This is the sloping top of a vehicle's front shell, and it holds the operator's controls. x runs forward from the front cross wall's outer face, y left from the centre line, z up from the floor.

The shell's upright wall surrounds it: inner faces at y ±248.5 and x 127, corners of 98.5 inside radius. Its upper edge is level at z 226 back to the cross wall, and falls at 31° from x 18.5 forward. The joint must be smooth.

The cross wall has M5 threads at z 235, y ±65 and ±195. They are tightened from the front, under a deck at z 250. Pins below already locate the shell.

Down the slope from x 18.5 it takes:
- a removable panel, 115 x 308, centred at 64, with M3 screws on 102 x 295; its controls reach 45 mm deep
- a meter pocket, 42 x 54, from 8 down, at y -204
- a 22 x 29 snap-in switch and a 22 mm key switch, left of the panel.

One sheet can be slope, shelf and fixing flange. I use 1.5 mm DC01, laser-cut and folded twice: down by 31° at the brow, and up at the back into a lip that lies on the cross wall and ends at z 242, under the deck.

The lip's four holes are 6.6 mm for M5 screws, wide because the pins below locate the shell.

The sheet lies inside the upright wall, flush with its edge, so the weld can be ground smooth. A round corner cut by a 31° slope is an ellipse, so the blank's front corners have half axes of 98.5 and 98.5 / cos 31° = 115 mm.

The panel covers a window of 88 x 299, which lets its wired controls pass through and leaves a rim for four pressed-in M3 nuts. The pocket's mouth, the 22 x 29 cut-out and a 22.3 mm hole are cut beside it. Powder coating follows the welding.

The model, in CadQuery:

```python
"""Nose top, drawn where it stands: x = 0 is the vehicle's middle, and the front cross wall's outer face lies at x = 271.5."""

import math
import cadquery as cq

LENGTH = 800
WIDTH = 500
SHOULDER = 226  # top of side walls and shells
END = 271.5  # outer faces of the end bulkheads
SKIN = 1.5
EDGE_BREAK = 0.3  # on the cut edges that a hand meets, brushed on after the laser
TIP, SIDE = LENGTH / 2, WIDTH / 2
CLEAR = {3: 3.4, 4: 4.5, 5: 5.5, 6: 6.6, 8: 9}  # ISO 273 clearance holes
CLINCH = {3: (4.2, 6.3, 1.5), 4: (5.4, 7.9, 2), 5: (6.4, 8.7, 2), 6: (8.7, 11, 4)}  # clinch nuts: hole, body, height
CORNER_R = 100
BROW_X = 290
NOSE_SLOPE = 31
CORNER_X, CORNER_Y = TIP - CORNER_R, SIDE - CORNER_R
LIP_TOP, SHELL_SCREW_Y, SHELL_SCREW_Z = 242, (-195, -65, 65, 195), 235  # a shell's lip is screwed on from outside
PANEL_S, PANEL_L, PANEL_W, PANEL_RIM = 64, 115, 308, 6.5
WINDOW_L, WINDOW_W = 88, 299  # under the panel
BARREL_HOLE = 22.3
KEY_SWITCH_AT = (91, 174)
MODE_AT = (47, 185)
ROCKER_CUT = (22, 29)
POCKET_S = 8
POCKET_L = 42
POCKET_Y = -204
POCKET_W = 54


def sin(degrees):
    return math.sin(math.radians(degrees))


def cos(degrees):
    return math.cos(math.radians(degrees))


def grid(across, along):
    return [(i * across / 2, k * along / 2) for i in (-1, 1) for k in (-1, 1)]


def bent(points, t, half_width):
    """A bent sheet across the vehicle: one face runs through the (x, z) points, the metal lies to its left, the inside radius is t."""
    ways = [(cq.Vector(*b) - cq.Vector(*a)).normalized() for a, b in zip(points, points[1:])]
    other, radii = [], []
    for point, before, after in zip(points, ways[:1] + ways, ways + ways[-1:]):
        mitre = (before + after) * (t / (1 + before.dot(after)))
        other.append((point[0] - mitre.y, point[1] + mitre.x))
        turn = before.cross(after).z
        if abs(turn) > 1e-6:
            radii += [(point, 2 * t if turn > 0 else t), (other[-1], t if turn > 0 else 2 * t)]
    sheet = (
        cq.Workplane("XZ", origin=(0, half_width, 0))
        .polyline([*points, *other[::-1]])
        .close()
        .extrude(2 * half_width)
    )
    for (x, z), radius in radii:
        sheet = sheet.edges(cq.selectors.NearestToPointSelector((x, 0, z))).fillet(radius)
    return sheet


def slope_plane(slope):
    """The top of a shell, with x down the slope."""
    return cq.Plane((BROW_X, 0, SHOULDER), (cos(slope), 0, -sin(slope)), (sin(slope), 0, cos(slope)))


CONSOLE = slope_plane(NOSE_SLOPE)
PANEL_SCREWS = [(PANEL_S + s, y) for s, y in grid(PANEL_L - 2 * PANEL_RIM, PANEL_W - 2 * PANEL_RIM)]
SHELL_SCREWS = [(y, SHELL_SCREW_Z) for y in SHELL_SCREW_Y]


def shell_top(slope, edge_break):
    """It lies inside the wall, flush with its edge; its lip stands up against the end bulkhead."""
    radius, start = CORNER_R - SKIN, (CORNER_X - BROW_X) / cos(slope)
    reach = radius / cos(slope)
    brow = [(CORNER_X, SHOULDER - start * sin(slope)), (BROW_X, SHOULDER), (END + SKIN, SHOULDER), (END + SKIN, LIP_TOP)]
    nose = (
        cq.Workplane(slope_plane(slope))
        .moveTo(start, -CORNER_Y - radius)
        .ellipseArc(reach, radius, 270, 360)
        .lineTo(start + reach, CORNER_Y)
        .ellipseArc(reach, radius, 0, 90)
        .close()
        .extrude(-SKIN)
    )
    top = bent(brow, SKIN, SIDE - SKIN).union(nose)
    # the lip's top edge; its two short ends stay square, and the rest is welded to the wall
    top = top.faces(">Z").edges("|Y").chamfer(edge_break)
    screws = (
        cq.Workplane("YZ", origin=(END, 0, 0))
        .pushPoints(SHELL_SCREWS)
        .circle(CLEAR[6] / 2)  # wide, since the pins locate the shell
        .extrude(SKIN)
    )
    return top.cut(screws)


top = shell_top(NOSE_SLOPE, EDGE_BREAK)

for at, length, width, radius in (
    ((PANEL_S, 0), WINDOW_L, WINDOW_W, 2),
    ((POCKET_S + POCKET_L / 2, POCKET_Y), POCKET_L, POCKET_W, 1),
):
    opening = cq.Sketch().push([at]).rect(length, width).reset().vertices().fillet(radius).reset()
    top = top.cut(cq.Workplane(CONSOLE).placeSketch(opening).extrude(-SKIN))

console_face = top.faces(cq.selectors.DirectionSelector(CONSOLE.zDir)).val()
rims = [edge for wire in console_face.innerWires() for edge in wire.Edges()]
top = top.newObject(rims).chamfer(EDGE_BREAK)

controls = (
    cq.Workplane(CONSOLE)
    .moveTo(*MODE_AT)
    .rect(*ROCKER_CUT)
    .moveTo(*KEY_SWITCH_AT)
    .circle(BARREL_HOLE / 2)
    .pushPoints(PANEL_SCREWS)
    .circle(CLINCH[3][0] / 2)
    .extrude(-SKIN)
)

result = top.cut(controls)
```
